The electrical units of a cutting table live in one open-topped box under its bed. A separate lid closes it.

- 17 units stand on the floor in two rows, on feet with M4 screws. With wiring gaps the rows take 608 by 390 mm. The tallest unit is 155 mm, and wires cross above it.
- From the middle of the floor, four M6 mounts lie at x = 80 and -120, y = ±175 mm. They sit on a welded frame and may be 1 mm out.
- The rear wall takes a cable grommet for a 200 x 56 mm window and an M25 gland.
- A 120 mm filter fan needs a 112 mm opening and four M4 screws on a 105 mm square. Its air should sweep the units.
- The lid is screwed on from the left end.
- An M4 screw in the floor earths the box to the terminal block.
- Total mass about 28 kg. Dusty air.
- Room: 700 mm wide, 350 mm high.
- 60 a year.

The rows set the floor. 608 by 390 mm of units fit into a box of 640 by 450 mm outside. At 240 mm high there are 83 mm above the tallest unit for wires.

I laser-cut one blank of 1.9 mm DC01 and fold four walls up from it. Every opening is cut in the flat, and powder coating follows. A disc of 15 mm round the earth hole is masked on the inside, because the coat would insulate the earth lug from the box. A sheet this thin holds fewer than three turns of M4, so units, fan, earth and lid screw into clinch nuts pressed into 5.4 mm holes. One person can then fit a unit from above.

The four foot holes are 8 mm for M6, which takes up 1 mm of error each way and still leaves the screw's head a seat. The fan sits in the right end wall, and seven slots of 160 x 6 mm in the left one let the air out, so it crosses the whole box. The lid's two nuts are in the left wall.

CAD program (CadQuery, mm):

```python
"""Control box."""

import cadquery as cq

SIDES = (1, -1)
SKIN_T = 1.9
CLINCH_HOLE = 5.4
SHELF_Y = (450, 800)
SHELF_X = (380, 580)
BOX_AT, BOX = (-460, sum(SHELF_Y) / 2), (640, 450, 240)
BOX_FOOT_HOLE = 8  # room for the welded frame's scatter, and still a seat for the M6 screw's head
BOX_SLOT = (-170, 185, 200, 56)
FAN_Z = 110
LID_SCREW_Y = 150
MAINS_ENTRY = (170, 200)
EARTH_AT = (220, -15)
UNITS = {  # wide, deep, high, and where they stand in the box
    "Servo drive": (55, 150, 155, [(-280, 110), (-220, 110), (-160, 110)]),
    "Stepper drive": (34, 118, 76, [(-50, 110), (0, 110), (50, 110)]),
    "Oscillator drive": (34, 96, 60, [(112, 110)]),
    "Motion controller": (150, 120, 50, [(225, 110)]),
    "Supply 48 V": (50, 170, 115, [(-270, -90)]),
    "Supply 24 V": (40, 150, 97, [(-205, -90)]),
    "Safety relay": (23, 100, 115, [(-150, -90)]),
    "Motor protector": (45, 80, 90, [(-110, -90)]),
    "Contactor": (45, 80, 90, [(-62, -90), (-14, -90), (34, -90)]),
    "Main breaker": (72, 85, 75, [(100, -90)]),
    "Terminal block": (110, 60, 45, [(220, -90)]),
}


def square(a, b=None):
    return [(s * a / 2, t * (b or a) / 2) for s in SIDES for t in SIDES]


def channel(length, width, high, t):
    """A floor with two walls folded up at its ends in x, relieved at the corners for the other two walls."""
    foot = width - 5 * t
    outer = (
        cq.Workplane("XY")
        .box(length, foot, high, centered=(True, True, False))
        .edges("<Z and |Y")
        .fillet(2 * t)
    )
    inner = (
        cq.Workplane("XY", origin=(0, 0, t))
        .box(length - 2 * t, width, high, centered=(True, True, False))
        .edges("<Z and |Y")
        .fillet(t)
    )
    walls = (
        cq.Workplane("XY", origin=(0, 0, 3 * t))
        .pushPoints([(s * (length - t) / 2, 0) for s in SIDES])
        .rect(t, width - 2 * (t + 0.3))
        .extrude(high - 3 * t)
    )
    return outer.cut(inner).union(walls)


def unit_screws(name):
    wide, deep, high, places = UNITS[name]
    return [(x, y + s * (deep / 2 + 8)) for x, y in places for s in SIDES]


length, width, high = BOX
depth = 2 * SKIN_T

box = channel(length, width, high, SKIN_T).union(
    channel(width, length, high, SKIN_T).rotate((0, 0, 0), (0, 0, 1), 90)
)

# Floor
feet = (
    cq.Workplane("XY")
    .pushPoints([(-x - BOX_AT[0], y - BOX_AT[1]) for x in SHELF_X for y in SHELF_Y])
    .circle(BOX_FOOT_HOLE / 2)
    .extrude(depth)
)
screws = (
    cq.Workplane("XY")
    .pushPoints([p for name in UNITS for p in unit_screws(name)] + [EARTH_AT])
    .circle(CLINCH_HOLE / 2)
    .extrude(depth)
)
box = box.cut(feet).cut(screws)

# Back wall
back = cq.Workplane("XZ", origin=(0, width / 2, 0))
x, z, slot_wide, slot_high = BOX_SLOT
gland = back.center(*MAINS_ENTRY).circle(25.2 / 2).extrude(depth)  # M25 gland
window = back.center(x, z).rect(slot_wide, slot_high).extrude(depth).edges("|Y").fillet(10)
box = box.cut(gland).cut(window)

# Fan wall
fan_wall = cq.Workplane("YZ", origin=(length / 2, 0, FAN_Z))
fan = fan_wall.circle(112 / 2).extrude(-depth)  # 120 mm filter fan
fan_screws = fan_wall.pushPoints(square(105)).circle(CLINCH_HOLE / 2).extrude(-depth)
box = box.cut(fan).cut(fan_screws)

# Vent wall
vent_wall = cq.Workplane("YZ", origin=(-length / 2, 0, 0))
vents = (
    vent_wall
    .pushPoints([(0, FAN_Z + 16 * i) for i in range(-3, 4)])
    .slot2D(160, 6)
    .extrude(depth)
)
lid_screws = (
    vent_wall
    .pushPoints([(s * LID_SCREW_Y, high + 2 * SKIN_T - 12) for s in SIDES])
    .circle(CLINCH_HOLE / 2)
    .extrude(depth)
)
result = box.cut(vents).cut(lid_screws)
```
